In a floor scrubber's lifts, each actuator pulls on a 10 mm cross shaft between two steel cheeks. Something must keep its eye in the middle of the shaft.

- Inner faces of the cheeks: 70 mm to each side of the middle.
- Eye: 15 mm wide, centred. It turns on the shaft by a few degrees and must not be clamped.
- Sideways load: only the actuator's own weight on a slope, under 10 N.
- The shaft is pushed in from one side after everything else is in place.
- Dirty water reaches all of it.
- Three shafts per machine, one part on each side of the eye: 1,800 a year.

Between eye and cheek there are 70 - 7.5 = 62.5 mm. A loose tube fills that gap and needs no machining on the shaft, whereas collars would each need a screw that could work loose.

I saw it from stainless tube, 14 mm across with a 1.5 mm wall, to 61.5 mm. The missing millimetre lets the eye turn freely, and the actuator can wander by no more than that to either side. The 11 mm bore leaves half a millimetre all round the shaft, so the shaft finds its way through when it is pushed in from the side.

Strength doesn't matter at 10 N. Stainless 304 needs no coating, which would be missing at the sawn ends or scraped off by the shaft. The pieces are tumbled to take off the burrs.

CAD program (CadQuery, mm):

```python
"""Spacer tube."""

import cadquery as cq

HANGER_X = 70
EYE_WIDE = 15

SPACER = (14, 1.5, HANGER_X - EYE_WIDE / 2 - 1)  # diameter, wall, length

d, wall, long = SPACER

result = cq.Workplane("XY").circle(d / 2).circle(d / 2 - wall).extrude(long)
```
